A 3.5 g camera tilts by hand from level to straight down under a toy aircraft, and must stay where it is set. Your piece closes its bearings from above.

Datum: x from the centre plane, y rearward, z up from the floor.
- Tilt axis: y = -64, z = 14.5. The camera is 25.6 mm wide, and its back sweeps a radius of 11.4 mm behind the axis as it tilts; its 6 mm trunnions reach x = ±17.
- The lower cradle ends at z = 14.5, with pilot holes for 1.4 mm screws at (±15.5, -69.9).
- On each trunnion, between x = 13.1 and 14.6, lies a silicone pad 4 mm long and 1.3 mm thick, to be squeezed 0.3.
- Lugs at x = 14.9 to 17, radius 5.5, lie level behind the axis, with their upper face at z = 14.5, when the camera looks down. They need a stop there.
- The body's floor lies at z = 20 from y = -50 to -40.5.

The camera's weight gives 0.3 mN m at most. No adjustment in assembly. 200,000 a year.

Friction must not depend on how hard someone turns a screw. So this ABS injection moulding bottoms on the lower cradle at z = 14.5, and fixed heights squeeze the pads. The pad seats are at z = 18.5, 1.0 mm above the trunnions, for pads 1.3 mm thick. The round trunnion dents each pad over 2.6 mm, by 0.2 on average, so at about 3.5 MPa it presses with 3.5 x 0.2/1.3 x 1.5 x 2.6 = 2 N. That gives far more than 0.3 mN m, though the feel needs a test.

Both upper bearing halves hang on one cross beam, so two screws do for the pair. They sit ahead of the axis, sunk, with 1.5 mm of plastic under their heads. The beam's top at z = 20 meets the body's floor, which keeps the rear end down.

The underside stays flat from about 3.7 to 6 mm behind the axis, where the lugs meet it as their stop for straight down. The beam is an angle, open below and behind, and the round cheeks are hollow, so most walls are 1 to 1.5 mm thick. But nearly 3 mm of solid plastic is left beside each screw, and about 2.4 mm over the cheeks' hollows and at the stops. Shallow sinks may show there on the outside of the cheeks; the first mouldings must tell whether they can stay.

The part in CadQuery (millimetres):

```python
"""Cradle cap. The upper halves of both cheeks on a cross beam; it is screwed down solid, and two silicone pads give the camera its friction."""

import math
import cadquery as cq

WALL = 1.0
DRAFT = 1.0
RIB_DRAFT = 0.6
GAP = 0.1  # between fixed mouldings
PLAY = 0.2  # between moving mouldings
SMALL_CLEAR = 1.6
SMALL_SINK = 2.9
SEAM_STEP = 8.6
TUB_STEP = (-40.5, 20)
BELLY_Y = (-51.3, SEAM_STEP - 0.2)
BEAM_END = -47
TILT_Y = -64
TILT_Z = 14.5
CHEEK_X, CHEEK = 13.1, [(17.8, 8.7), (19.7, 7.5), (21, 5.2)]  # outer face and radius of each step
CRADLE_X = CHEEK[1][0]
CHEEK_SCREW, CHEEK_SCREW_Z = (15.5, -69.9), 16
TILT_PAD, TILT_SQUEEZE = (1.5, 4, 1.3), 0.3  # silicone, on each trunnion
TRUNNION_D, TRUNNION_X, LUG_R, LUG_X = 6, 17, 5.5, 14.9
BOTH = (1, -1)


def tan(degrees):
    return math.tan(math.radians(degrees))


def prism(x0, x1, y0, y1, z0, z1, angle=DRAFT, at=None):
    """A block from z0 up to z1, narrowing by the draft angle on its way; it has its own size at the height at."""
    grow = 0 if at is None else 2 * (at - z0) * tan(angle)
    return (
        cq.Workplane("XY", origin=((x0 + x1) / 2, (y0 + y1) / 2, z0))
        .rect(x1 - x0 + grow, y1 - y0 + grow)
        .extrude(z1 - z0, taper=angle)
    )


def block(x0, x1, y0, y1, z0, z1):
    return cq.Workplane("XY", origin=(x0, y0, z0)).box(x1 - x0, y1 - y0, z1 - z0, centered=False)


def rib(x0, x1, y0, y1, root, tip):
    """A drafted rib that has these sizes at its tip."""
    return prism(x0, x1, y0, y1, root, tip, RIB_DRAFT, at=tip)


def tilt_rod(x0, x1, d):
    return cq.Workplane("YZ", origin=(x0, TILT_Y, TILT_Z)).circle(d / 2).extrude(x1 - x0)


def cradle_arm():
    """The upper half of the +x cheek, with its arm."""
    far = TILT_Z + 10
    end = BELLY_Y[0] + 2.5
    arm = block(CHEEK_X - 1, CRADLE_X + 1, TILT_Y, end, TILT_Z, TUB_STEP[1]).intersect(
        prism(CHEEK_X, CRADLE_X, TILT_Y - 1, end + 1, TILT_Z, far)
    )
    cheek = cq.Workplane("XY")
    for x, r in CHEEK:
        disc = tilt_rod(CHEEK_X - 1, x, 2 * r).faces(">X").edges().fillet(0.6)
        step = disc.intersect(prism(CHEEK_X, x + 0.02, TILT_Y - 12, TILT_Y + 12, TILT_Z, far))
        cheek = cheek.union(step) if cheek.solids().size() else step
    return cheek.union(arm)


def cheek_hollows():
    """Trunnion seat, pocket for the stop lug and coring of the +x cheek."""
    x0, x1 = LUG_X - 0.3, TRUNNION_X + 0.3

    def slot(y0, y1, x0=x0, x1=x1):
        return prism(x0, x1, y0, y1, TILT_Z - 1, TILT_Z + 10, RIB_DRAFT, at=TILT_Z + LUG_R)

    seat = tilt_rod(CHEEK_X - 1, x0 + 0.1, TRUNNION_D + GAP)
    disc = tilt_rod(x0 - 1, x1 + 2, 2 * LUG_R + 1.6)
    domes = [
        tilt_rod(x0, x, 2 * (r - 1.3)).intersect(slot(TILT_Y - 3.3, TILT_Y + 4.9, x1 - 0.2, x - 1.3))
        for x, r in CHEEK[1:]
    ]
    return [
        seat,
        disc.intersect(slot(TILT_Y - 3.3, TILT_Y + 3.6)),
        *domes,
        rib(x0 - 0.3, CRADLE_X - 1.2, TILT_Y + LUG_R + 0.6, BEAM_END - 1.2, TILT_Z - 1, TUB_STEP[1] - WALL),
    ]


PAD_SEAT_Z = TILT_Z + TRUNNION_D / 2 + TILT_PAD[2] - TILT_SQUEEZE


def pad_pocket():
    """Room for the friction pad over the +x trunnion."""
    half = TILT_PAD[1] / 2 + PLAY
    return block(CHEEK_X - 1, LUG_X, TILT_Y - half, TILT_Y + half, TILT_Z, PAD_SEAT_Z)


arm = cradle_arm()
part = prism(-CRADLE_X, CRADLE_X, BELLY_Y[0], BEAM_END, TILT_Z, TUB_STEP[1])
part = part.union(arm).union(arm.mirror("YZ"))

for hollow in [*cheek_hollows(), pad_pocket()]:
    part = part.cut(hollow).cut(hollow.mirror("YZ"))
part = part.cut(rib(-LUG_X, LUG_X, BELLY_Y[0] + 1.2, BEAM_END - 1.2, TILT_Z - 1, TUB_STEP[1] - WALL))
part = part.cut(rib(-CHEEK_X, CHEEK_X, BEAM_END - 2, BEAM_END + 1, TILT_Z - 1, TUB_STEP[1] - WALL))  # the beam is open behind

# cheek screws: drafted sinks for the heads and clearance holes
sink_high = 25 - CHEEK_SCREW_Z
for side in BOTH:
    x, y = side * CHEEK_SCREW[0], CHEEK_SCREW[1]
    sink = cq.Solid.makeCone(
        SMALL_SINK / 2,
        SMALL_SINK / 2 + sink_high * tan(RIB_DRAFT),
        sink_high,
        cq.Vector(x, y, CHEEK_SCREW_Z),
        cq.Vector(0, 0, 1),
    )
    clear = cq.Workplane("XY", origin=(x, y, 10)).circle(SMALL_CLEAR / 2).extrude(15)
    part = part.cut(cq.Workplane(obj=sink)).cut(clear)

result = part
```
